Design the lower half of a folding propeller's hub. A cap closes it from above and shares the blades' pull.

Zero height is the motor's seat.
- Motor: pilot 13 mm across and 3 mm high; M3 threads at ±11 mm, whose screws come down through the cap.
- Cap: underside at 14.3 mm.
- Blades: two, pivoting 48 mm apart. The roots are 6 mm thick, with their undersides at 8 mm, on washers 10 mm across and 1 mm thick. Each root is 14 mm wide and rounded about its pivot.
- Pivots: shoulder screws, 5 mm shoulder ending at 5 mm height, then 5 mm of M4.

Each blade pulls outward with about 900 N at full speed. By hand the blades fold about 90° either way, and they must stop there. Any cap must fit any hub. It flies in spray and dust; 80,000 a year.

The 900 N per blade governs. The shoulder of each pivot stands 2 mm deep in a 5 mm hole here, and the cap holds its top. Half the pull on 5 x 2 mm is 45 MPa, which cast A380 bears. Without that seat the M4 thread would take the side load.

The hub is die-cast, 6 mm thick at its deck, about 23 mm wide in the middle and 15 mm where its ends begin to round. Raised rings nest the washers. The pivots' holes are drilled in a bushed jig to a position of 0.05 mm, because both screws must enter any cap.

A central block rises to the cap's underside. It spaces the cap, passes the two M3 screws, and ends 16.7 mm from the middle, where the folded blades meet it just short of 93°. Its four corners are rounded to 1.5 mm: at 0.5 mm they would overhang the deck's edge by 0.09 mm, an undercut for a die that draws upward. A 13.1 mm bore, widening upward for draft, centres the hub on the motor's pilot.

The model, in OpenSCAD:

```openscad
// Hub. The motor's seat, the brief's zero height, lies at z = 46.

$fn = 96;
eps = 0.01;

DRAFT = 1;
CAST_DRAFT = 2;
M3_CLEAR = 3.4;
PIN_D = 5;
BELL_TOP = 46;
PIVOT_X = 24;
HUB_SCREW_X = 11;
HUB_PILOT = 13;
HUB_DECK = 52;
HUB_SEAT = 53;
PIVOT_SEAT = 2;
PIVOT_TAP = 4;
PIVOT_THREAD = 8.8;
WASHER_D = 10;
WASHER_NEST = 0.3;
BLADE_EYE = 7;
BLADE_ROOT_X = 10;
BLADE_ROOT_T = 6;
BLADE_FOLD = 92;
BLADE_Z = HUB_SEAT + 1 + BLADE_ROOT_T / 2;
WAVE_Z = BLADE_Z + BLADE_ROOT_T / 2 - WASHER_NEST;
HUB_CAP_Z = WAVE_Z + 0.6;

past = BLADE_FOLD - 90;
corner = BLADE_ROOT_X - 1;
stop = PIVOT_X - (BLADE_EYE + corner * sin(past)) / cos(past);  // the folded blades meet this block

function rectangle(x0, x1, y0, y1, r) = [[x0, y0, r], [x1, y0, r], [x1, y1, r], [x0, y1, r]];

function hub_outline(waist, end) = [
    [PIVOT_X + end, -end + 0.5, end - 1], [PIVOT_X + end, end - 0.5, end - 1], [0, waist, 30],
    [-PIVOT_X - end, end - 0.5, end - 1], [-PIVOT_X - end, -end + 0.5, end - 1], [0, -waist, 30]];

function direction(a, b) = let (d = [b.x - a.x, b.y - a.y]) d / norm(d);

// The convex outline of counterclockwise corners [x, y, radius], moved inward, at height z.
function ring(points, by, z, steps = 24) = let (n = len(points)) [
    for (k = [0 : n - 1])
        let (p = points[k],
             come = direction(points[(k + n - 1) % n], p),
             go = direction(p, points[(k + 1) % n]),
             turn = acos(come * go),
             start = atan2(come.y, come.x) - 90,
             centre = [p.x, p.y] + (go - come) / norm(go - come) * p[2] / cos(turn / 2),
             r = p[2] - by)
        for (i = [0 : steps])
            let (a = start + turn * i / steps)
            [centre.x + r * cos(a), centre.y + r * sin(a), z]];

// An outline at z0, extruded up to z1 with draft.
module prism(points, z0, z1, draft) {
    low = ring(points, 0, z0);
    high = ring(points, (z1 - z0) * tan(draft), z1);
    n = len(low);
    polyhedron(
        points = concat(low, high),
        faces = concat(
            [[for (i = [0 : n - 1]) i]],
            [[for (i = [n - 1 : -1 : 0]) n + i]],
            [for (i = [0 : n - 1]) let (j = (i + 1) % n) [i, n + i, n + j, j]]),
        convexity = 2);
}

// A round boss or pin, d across at z0, that narrows by its draft toward z1.
module post(d, z0, z1, draft) {
    far = d / 2 - abs(z1 - z0) * tan(draft);
    translate([0, 0, min(z0, z1)])
        cylinder(h = abs(z1 - z0), r1 = z0 < z1 ? d / 2 : far, r2 = z0 < z1 ? far : d / 2);
}

// A blind hole, drilled down from z; depth is that of its full diameter.
module drilled(d, z, depth) {
    translate([0, 0, z])
        rotate_extrude()
            polygon([[0, eps], [0, -depth - d / 2 / tan(59)], [d / 2, -depth], [d / 2, eps]]);
}

difference() {
    union() {
        prism(hub_outline(12, 7), BELL_TOP, HUB_DECK, CAST_DRAFT);
        prism(rectangle(-stop, stop, -corner, corner, 1.5), HUB_DECK, HUB_CAP_Z, DRAFT);  // so round that no corner overhangs the drafted deck
        for (way = [1, -1])
            translate([way * PIVOT_X, 0, 0])
                post(WASHER_D + 2.6, HUB_DECK, HUB_SEAT + WASHER_NEST, CAST_DRAFT);
    }

    post(HUB_PILOT + 0.1, BELL_TOP - eps, HUB_CAP_Z + eps, -CAST_DRAFT);

    for (way = [1, -1]) {
        translate([way * PIVOT_X, 0, 0]) {
            post(WASHER_D + 0.3, HUB_SEAT + WASHER_NEST + eps, HUB_SEAT, CAST_DRAFT);
            // threads are left at their major diameter
            translate([0, 0, BELL_TOP - eps])
                cylinder(h = PIVOT_THREAD + eps, d = PIVOT_TAP);
            drilled(PIN_D, HUB_SEAT, PIVOT_SEAT);
        }
        translate([way * HUB_SCREW_X, 0, BELL_TOP - eps])
            cylinder(h = HUB_CAP_Z - BELL_TOP + 2 * eps, d = M3_CLEAR);
    }
}
```
